A robot vacuum's intake needs a frame that keeps the brush roller in and comes off by hand. From the roller's axis, x runs back, y left from the middle, z down; the floor is at z 21 while the roller's housing is pushed right up. The housing swings on a pivot at x −59, z 1, and sinks until the roller meets the floor.

The roller is 40.4 mm across, y ±71, and grooved to 34.6 mm across from y 25.4 to 30.6 on each side, where the wires pass. The frame lies in a recess, x −27 to 44, y −91 to 88.5, on housing rims at z 11.3 (x −21) and z 13.4 (x 21). Ahead, lugs from z 1 to 4 have windows 2.8 × 8.6 at x −23.8, y −48 and 66. Behind, it carries two sprung latches, 6 × 3.4, sliding 3.2 along y at x 34.5, z 7.6–11; their cover's 2.2 mm screws are at x 25.4, y ±51 and x 38.6, y 0. It also holds 1 mm wires at y ±28, feet at x −22.5 and 17.7, and a scraper at x 19. A bearing block reaches z 15.8 at y 78–84. Stranded on a door bar, it bears 31 N. 50,000 yearly.

The guard is a frame moulded in ABS, 2 mm thick and 67 × 178.5 mm, which drops into the recess with 2 mm to spare front and back and 0.5 mm at the ends. The opening is 39 × 150 mm, longer than the roller.

Its long sides are slender, and 31 N in mid-span would bend them. So I set their inner faces on the housing's rims, touching in front and 0.1 mm off behind, and the housing takes the load.

The ends bulge down to z 18, 3 mm off the floor with the housing up. When it sinks the 0.8 mm that brings the roller to the floor, their rear edge drops 0.8 × 75/59 = 1 mm, which leaves 2 mm. Inside, the bulge leaves 0.2 mm over the bearing block and so holds it in. In front the bulge rises over 11 mm as a ramp, to ride up on rug edges.

Two hooked tabs enter the front windows, and the frame then swings shut onto its latches. These slide in two open wells, where a finger can reach them. Skirts along the rear and round its corners stiffen the plate. Small holes locate the wires' feet.

The part in CadQuery (millimetres):

```python
"""Guard. Here the roller's axis is at x 28, z 75; z runs down, toward the floor."""

from math import radians, tan
import cadquery as cq


def pair(*points):
    """Each point on the left, and its twin on the right."""
    return [(x, side * y) for x, y in points for side in (1, -1)]


DRAFT = 0.7
WALL = 2
THIN = 1.6
LEAD_IN = 0.3
SMALL = 2.2
CHAMBER_Y = 75
FLOAT_Z = 76
GUARD, GUARD_TOP, HUMP = (3, 70, -90.5, 88), 90.5, 93
MOUTH_X = (8, 47)
WIRE_Y = 28
WIRE_D = 1
WIRE_X = (5.5, 45.7)
WIRE_FOOT = 86.3
WIRE_KNEE = 90.3
GUARD_TABS = (-48, 66)
LATCH_WELL = (56, 68.3, 35, 53)
LATCH_X = 62.5
LATCH_Z = (82.6, 86)
LATCH_BACK, LATCH_RIB, LATCH_NOSE, LATCH_SCREWS = 31, 19, 60, [*pair((53.4, 51)), (66.6, 0)]


def drafted(x0, x1, y0, y1, z0, z1, draft=DRAFT):
    """A rectangle extruded from z0, where it has its size, narrowing toward z1."""
    return (
        cq.Workplane("XY", origin=((x0 + x1) / 2, (y0 + y1) / 2, z0))
        .rect(x1 - x0, y1 - y0)
        .extrude(z1 - z0, taper=draft)
    )


def twins(body):
    return body.mirror("XZ", union=True)


def cones(points, d0, d1, z0, z1):
    return cq.Workplane("XY").newObject(
        [cq.Solid.makeCone(d0 / 2, d1 / 2, z1 - z0, cq.Vector(px, py, z0)) for px, py in points]
    )


def taper(height, draft=DRAFT):
    return abs(height) * tan(radians(draft))


def across(profile, y0, y1):
    """An (x, z) profile extruded along y."""
    return cq.Workplane("XZ", origin=(0, y1, 0)).polyline(profile).close().extrude(y1 - y0)


def guard_profile(down=0):
    return [(GUARD[0], 88.3 - down), (MOUTH_X[0], 88.3 - down), (19, HUMP - down), (44, HUMP - down), (MOUTH_X[1] + 1, GUARD_TOP - down), (GUARD[1], GUARD_TOP - down)]


def latch_well(z0, z1, grow=0):
    x0, x1, y0, y1 = LATCH_WELL
    return twins(drafted(x0 - grow, x1 + grow, y0 - grow, y1 + grow, z0, z1))


under, x = LATCH_Z[0] - 0.2, GUARD[0]
tab = [(x + 0.02, 87), (x + 1.7, 87), (x + 1.5, FLOAT_Z - 2.6), (x + 0.2, FLOAT_Z - 2.6), (x - 1, FLOAT_Z - 0.6), (x - 1, FLOAT_Z - 0.05), (x - 0.13, FLOAT_Z - 0.05)]

part = across(guard_profile() + guard_profile(WALL)[::-1], *GUARD[2:])
part = part.cut(drafted(*MOUTH_X, -CHAMBER_Y, CHAMBER_Y, 80, 100, 0))

# Skirts, latch wells and ribs
root = GUARD_TOP - 1
part = (
    part.union(drafted(GUARD[1] - 1.7, GUARD[1] - 0.05, GUARD[2] + 0.1, GUARD[3] - 0.1, root, under))
    .union(drafted(55, GUARD[1] - 1, GUARD[2] + 0.05, GUARD[2] + 1.7, root, under))
    .union(drafted(52, GUARD[1] - 1, GUARD[3] - 1.7, GUARD[3] - 0.05, root, under))
    .union(latch_well(root, under, 1.55))
    .union(twins(drafted(LATCH_X - 4, LATCH_X + 4, LATCH_RIB - THIN, LATCH_RIB, root, under)))
    .union(cones(LATCH_SCREWS, 4.6, 4.6 + 2 * taper(root - under), under, root))
    .cut(latch_well(GUARD_TOP + 0.1, under - 1))
    .cut(twins(drafted(LATCH_X - 3.3, LATCH_X + 3.3, LATCH_BACK, LATCH_NOSE, under - 0.1, LATCH_Z[1] + 0.2)))
)

for y in GUARD_TABS:
    part = part.union(across(tab, y - 5, y + 5).intersect(drafted(-5, 10, y - 4, y + 4, 87, 70)))

part = part.cut(drafted(56, 67, -86, -82, GUARD_TOP + 1, GUARD_TOP - 0.4, 0))
part = part.cut(drafted(MOUTH_X[1] + 2, GUARD[1] + 1, -66.3, -65.7, GUARD_TOP + 1, GUARD_TOP - 0.4, 0))

for y in (WIRE_Y, -WIRE_Y):
    part = part.union(across([(44.2, WIRE_FOOT), (48.2, WIRE_FOOT), (48.2, 89.5), (MOUTH_X[1], 89.5), (MOUTH_X[1], 88.5), (44.2, 88.5)], y - 2, y + 2))

    # studs round the wires' front feet
    stud = cq.Sketch().rect(3, 3.2).vertices().fillet(0.5)
    part = part.union(
        cq.Workplane("XY", origin=(WIRE_X[0], y, 88)).placeSketch(stud).extrude(WIRE_KNEE - 1 - 88, taper=DRAFT)
    )

part = part.cut(
    cq.Workplane("XY", origin=(0, 0, 85))
    .pushPoints(pair(*((wx, WIRE_Y) for wx in WIRE_X)))
    .circle((WIRE_D + 0.1) / 2)
    .extrude(10)
)

# Cored holes for thread-forming screws, 0.8 d at the mouth, with a lead-in
pilot = 0.8 * SMALL
part = part.cut(cones(LATCH_SCREWS, pilot, pilot - 2 * taper(6, 0.55), under, under + 6))
part = part.cut(cones(LATCH_SCREWS, pilot + 2 * LEAD_IN, pilot - 2 * LEAD_IN, under, under + 2 * LEAD_IN))

result = part
```
